The drive of a prosthetic finger needs one piece that keeps motor, worm and knuckle spindle in line. Datum: spindle axis; x along the finger, z out of its back.

- Spindle bushes: 4.5 mm outside, 3.6 mm long, either side of a fixed block 8 mm wide.
- Fixed wheel: rim 5 mm wide, 7.8 mm radius.
- Worm: 8.2 mm across, on an upright shaft at x = −10.7. Its flanged bushes seat in 3.5 mm above and 4 mm below, on faces at z = 5.5 and −4. It goes in from the rear.
- Gearmotor: 10 mm across, axis at z = 13, front face at x = −3.8, M8 × 0.5 nose 2 mm long.
- Finger tube: butts at x = 5.5, 16 mm wide; socket tapering from 11.66 to 11.5 mm over 8.2 mm; M1.6 screws at y = ±5.5, z = 4.1.
- Knuckle dome: a cover 16 mm wide with 1 mm walls, round the carrier from behind; butts at x = 4.5 and snaps over the outer ends of the spindle bushes.
- Two 0.6 mm motor wires pass forward.
- Loads: 360 N along the worm; 110 N across the tube at x = 23.5.

2,000 a year.

Five seats have to stay in line under 360 N in a space 16 mm wide. That asks for a strong metal and few set-ups, so it is milled from 7075 in four.

Two limbs hold the worm's bushes. The worm's thrust would spread them, so side walls 1 mm thick close them to a frame round a window 8.5 mm wide. The worm goes in through it from the rear.

The wheel's rim comes within 13 − 5 − 7.8 = 0.2 mm of the motor. No floor fits between them, so the roof over the block is cut open there, 6 mm wide.

At the tube's joint the load makes 110 × 18 mm = 2 N m. A barrel 11.5 mm across enters the tube by 8 mm and takes this, so the two M1.6 screws mainly hold the tube on. They are tapped 3.8 mm deep into local swellings of the cheeks. The barrel's 10.2 mm bore leaves a 0.65 mm wall round the motor. Open notches in the end ring pass the wires.

CAD program (CadQuery, mm):

```python
"""Gear carrier."""

import math
import cadquery as cq

MODULE = 0.6
WHEEL_TEETH = 24
RIM_W = 5
WORM_D = 7
WHEEL_R = MODULE * WHEEL_TEETH / 2
WORM_X = -WHEEL_R - WORM_D / 2
MOTOR_D = 10
MOTOR_Z = 13
MOTOR_X = -3.8
NOSE_D = 8
NOSE_L = 2
WORM_BUSH = (2.02, 3.5, 4.4)
FOOT_BUSH = (3.02, 4, 5)
SPINDLE_BUSH_D = 4.5
LIMB_X, LIMB_W, LIMB_Z = (-14.5, -7.2), 7, (-6, -4, 5.5, 8)  # the carrier's two limbs, which bear the worm
WALL_X, FRAME_W, CARRIER_GAP, ROOF_Z = -12.2, 10.5, 8.5, 7.2  # side walls close them to a frame
WINDOW_END, WINDOW_CORNER = -5.3, 1.8
CHEEK_X, CHEEK_R, CHEEK_Z, CARRIER_W, MOTOR_PLATE_Z = -2.5, 3.5, 0.3, 11.5, 12.6
DIGIT_W = 16
DOME_X = 4.5
SEAM_X = 5.5
COLLAR_R = 7
SHOULDER_Z = 9
FLANGE_X, FLANGE_Z, FLANGE_CORNER, FLANGE_SCREW, FLANGE_TAP_L = 10.5, 1.6, 2.6, (5.5, 4.1), 3.8
BOSS_X, BOSS_W, BOSS_FLAT, BOSS_BLEND = 0.6, 13.5, 1, 2.6  # round the flange screws
BARREL_END, BARREL_BORE = 13.5, MOTOR_D + 0.2  # the carrier's barrel is a spigot in the tube and takes its bending
LEAD_NOTCH = 2
LEAD_NOTCH_Y = 3.6
MILLED_R = 1.6
FAR = 150


def polar(r, angle, about=(0, 0)):
    return about[0] + r * math.cos(math.radians(angle)), about[1] + r * math.sin(math.radians(angle))


def station(x, y=0, z=0):
    return cq.Workplane("YZ", origin=(x, y, z))


def carrier_profile():
    """Side view of the carrier behind its ring: the frame's underside runs into the cheek's eye."""
    top = MOTOR_Z + COLLAR_R
    corners = [(DOME_X, CHEEK_Z), (DOME_X, top), (LIMB_X[0], top), (LIMB_X[0], LIMB_Z[0]), (LIMB_X[1], LIMB_Z[0])]
    touch = lambda p, way: math.degrees(math.atan2(p[1], p[0]) + way * math.acos(CHEEK_R / math.hypot(*p)))
    start, end = touch(corners[-1], 1), touch(corners[0], -1)
    return (
        cq.Workplane("XZ")
        .moveTo(*polar(CHEEK_R, start))
        .threePointArc(polar(CHEEK_R, (start + end) / 2), polar(CHEEK_R, end))
        .polyline(corners, includeCurrent=True)
        .close()
        .extrude(FAR, both=True)
    )


def round_topped(x, width, low, centre):
    return (
        station(x)
        .moveTo(-width / 2, low)
        .lineTo(width / 2, low)
        .lineTo(width / 2, centre)
        .threePointArc((0, centre + width / 2), (-width / 2, centre))
        .close()
        .extrude(DOME_X - x)
    )


def boss():
    """The swelling of both cheeks round the flange screws."""
    reach = BOSS_FLAT / 2 + math.sqrt(BOSS_BLEND ** 2 - (BOSS_BLEND - (BOSS_W - CARRIER_W) / 2) ** 2)
    section = (
        cq.Sketch()
        .rect(BOSS_W, 2 * reach)
        .rarray(CARRIER_W + 2 * BOSS_BLEND, 2 * reach, 2, 2)
        .circle(BOSS_BLEND, mode="s")
    )
    return station(BOSS_X, z=FLANGE_SCREW[1]).placeSketch(section).extrude(DOME_X - BOSS_X)


def carrier_steps():
    """The carrier widens in steps toward its ring: limbs, frame, motor plate, barrel, cheeks, bosses."""
    low, high = LIMB_Z[0], LIMB_Z[3]
    square = lambda x, width: station(x, z=(low + high) / 2).rect(width, high - low).extrude(DOME_X - x)
    plate_x = MOTOR_X - 0.6
    return (
        square(LIMB_X[0], LIMB_W)
        .union(square(WALL_X, FRAME_W))
        .union(round_topped(MOTOR_X - NOSE_L, FRAME_W, low, MOTOR_PLATE_Z))
        .union(station(plate_x, z=MOTOR_Z - 0.2).circle(CARRIER_W / 2).extrude(DOME_X - plate_x))
        .union(round_topped(CHEEK_X, CARRIER_W, low, MOTOR_Z))
        .union(boss())
    )


def carrier_ring():
    """The end ring: a round back over the motor, flaring to straight sides."""
    half, drop = DIGIT_W / 2, MOTOR_Z - SHOULDER_Z
    touch = 2 * math.degrees(math.atan((half - COLLAR_R) / drop))
    y, z = polar(COLLAR_R, touch, (0, MOTOR_Z))
    return (
        station(DOME_X)
        .moveTo(-half, FLANGE_Z)
        .lineTo(half, FLANGE_Z)
        .lineTo(half, SHOULDER_Z)
        .tangentArcPoint((y, z), relative=False)
        .threePointArc((0, MOTOR_Z + COLLAR_R), (-y, z))
        .tangentArcPoint((-half, SHOULDER_Z), relative=False)
        .close()
        .extrude(SEAM_X - DOME_X)
        .edges("|X")
        .edges("<Z")
        .fillet(FLANGE_CORNER)
    )


def carrier_window():
    """The worm goes in from the rear."""
    z0, z1 = LIMB_Z[1:3]
    return (
        station(LIMB_X[0], z=(z0 + z1) / 2)
        .rect(CARRIER_GAP, z1 - z0)
        .extrude(WINDOW_END - LIMB_X[0])
        .edges("|X")
        .fillet(WINDOW_CORNER)
    )


def pocket(x0, x1, width, z):
    """A milled pocket, open below."""
    return (
        cq.Workplane("XY", origin=((x0 + x1) / 2, 0, z))
        .rect(x1 - x0, width)
        .extrude(-FAR)
        .edges("|Z")
        .fillet(MILLED_R)
    )


def make_gear_carrier():
    barrel = (
        station(SEAM_X, z=MOTOR_Z)
        .circle(CARRIER_W / 2)
        .extrude(BARREL_END - SEAM_X)
        .faces(">X")
        .edges()
        .chamfer(0.3)
    )
    part = carrier_steps().intersect(carrier_profile()).union(carrier_ring()).union(barrel)

    # the gap for the block's nose, and in its roof the opening for the wheel's rim
    part = (
        part.cut(carrier_window())
        .cut(pocket(LIMB_X[1], FLANGE_X, CARRIER_GAP, ROOF_Z))
        .cut(pocket(MOTOR_X + 0.1, -MOTOR_X, RIM_W + 1, SHOULDER_Z))
    )

    part = (
        part.cut(station(MOTOR_X, z=MOTOR_Z).circle(BARREL_BORE / 2).extrude(FAR))
        .cut(station(WALL_X, z=MOTOR_Z).circle(NOSE_D / 2).extrude(-WALL_X))
        .cut(cq.Workplane("XY", origin=(WORM_X, 0, 0)).circle(WORM_BUSH[1] / 2).extrude(FAR))
        .cut(cq.Workplane("XY", origin=(WORM_X, 0, 0)).circle(FOOT_BUSH[1] / 2).extrude(-FAR))
        .cut(cq.Workplane("XZ").circle(SPINDLE_BUSH_D / 2).extrude(FAR, both=True))
    )

    screws = [(way * FLANGE_SCREW[0], FLANGE_SCREW[1]) for way in (-1, 1)]
    notches = [(way * (LEAD_NOTCH_Y + DIGIT_W / 2), ROOF_Z) for way in (-1, 1)]
    return (
        part.cut(station(SEAM_X).pushPoints(screws).circle(1.6 / 2).extrude(-FLANGE_TAP_L))
        .cut(station(SEAM_X).pushPoints(screws).circle(1.25 / 2).extrude(-FLANGE_TAP_L - 0.6))
        # open notch for a motor lead
        .cut(station(SEAM_X).pushPoints(notches).slot2D(DIGIT_W + LEAD_NOTCH, LEAD_NOTCH).extrude(-LEAD_NOTCH))
    )


result = make_gear_carrier()
```
